A small lamp on an underwater vehicle lights the sea floor, and an acoustic locator rides with it. Both need a common bracket.

- The bracket hangs on one M6 bolt through a 20 mm thick plastic arm. The arm's end reaches up to 14.4 mm from the bolt's axis.
- The beam runs square to the bolt, and the crew sets its slope by turning the bracket on that bolt.
- Lamp: 190 g, with a flat 38 mm foot and two M4 threads 18 mm apart.
- Locator: 120 g, with a flat 34 mm foot, one central M5 thread and a right-angle plug. It sits on the side away from the arm and leaves room for a key on the bolt.
- Sea water to 500 m, with knocks on deck. Five a year.

The lamp's foot must stand square to the face that turns on the bolt, so one fold does the job. I laser cut 2.28 mm 5052-H32 sheet, fold it to a 2.5 mm inside radius, tumble it and powder coat it. This alloy folds well and stands sea water.

The folded flange begins 21 mm from the bolt's axis. The arm's end reaches 14.4 mm, so they stay 6.6 mm apart. The lamp screws to the flange's outer face, through two 4.5 mm holes 15 mm above the sheet, and shines directly away from the bolt.

A leg on the other side carries the locator about 45 mm from the bolt. Its foot then ends 28 mm from the bolt's axis, and on its single screw it can be turned to keep the plug out of the key's way.

Both devices weigh about 3 N together, so one tight M6 bolt holds the slope by friction. The flange is 36 mm wide, about as wide as the lamp's foot, and its corners are chamfered.

The part in FreeCAD (millimetres):

```python
"""Down bracket."""

from math import hypot, radians

import FreeCAD as App
import Part
from FreeCAD import Vector

T_SHEET = 2.28
SHEET_R = 2.5
DOWN_FOOT = 21
CLEAR = {2: 2.4, 3: 3.4, 4: 4.5, 5: 5.5, 6: 6.6, 8: 9}


def chamfered(points):
    """The corners of an outline; a third number chamfers that corner."""
    out = []
    for before, p, after in zip(points[-1:] + points[:-1], points, points[1:] + points[:1]):
        if len(p) == 2:
            out.append(p)
            continue
        for q in (before, after):
            share = p[2] / hypot(q[0] - p[0], q[1] - p[1])
            out.append((p[0] + (q[0] - p[0]) * share, p[1] + (q[1] - p[1]) * share))
    return out


def face(points):
    """A flat face through the corners."""
    return Part.Face(Part.makePolygon(points + points[:1]))


def k_factor(radius, t):
    return 0.38 if radius <= t else 0.43 if radius <= 3 * t else 0.5


def allowance(angle, radius, t):
    return radians(abs(angle)) * (radius + k_factor(radius, t) * t)


DOWN_FOOT_L, LOCATOR_EYE = 36, (-24, -38)
BEND_X = DOWN_FOOT - SHEET_R  # where the base runs into the bend
BEND_Z = T_SHEET + SHEET_R  # where the bend runs into the flange
FLANGE_TOP = BEND_Z + DOWN_FOOT_L - allowance(90, SHEET_R, T_SHEET) / 2

# Base
x, y = LOCATOR_EYE
corners = chamfered([(BEND_X, -18), (BEND_X, 18), (-12, 18, 6), (x - 12, y + 4), (x - 10, y - 10), (x + 8, y - 12), (10, -18)])
base = face([Vector(px, py, 0) for px, py in corners]).extrude(Vector(0, 0, T_SHEET))

# Bend
edge = face([Vector(BEND_X, -18, 0), Vector(BEND_X, 18, 0), Vector(BEND_X, 18, T_SHEET), Vector(BEND_X, -18, T_SHEET)])
bend = edge.revolve(Vector(BEND_X, 0, BEND_Z), Vector(0, -1, 0), 90)

# Flange
corners = chamfered([(-18, BEND_Z), (18, BEND_Z), (18, FLANGE_TOP, 4), (-18, FLANGE_TOP, 4)])
flange = face([Vector(DOWN_FOOT, py, pz) for py, pz in corners]).extrude(Vector(T_SHEET, 0, 0))

# Holes in the base, then the lamp holes in the flange
holes = [Part.makeCylinder(d / 2, T_SHEET + 2, Vector(hx, hy, -1))
         for hx, hy, d in [(0, 0, CLEAR[6]), (x, y, CLEAR[5])]]
holes += [Part.makeCylinder(CLEAR[4] / 2, T_SHEET + 2, Vector(DOWN_FOOT - 1, hy, T_SHEET + 15), Vector(1, 0, 0))
          for hy in (-9, 9)]

result = base.multiFuse([bend, flange]).removeSplitter().cut(holes)
Part.show(result)
```
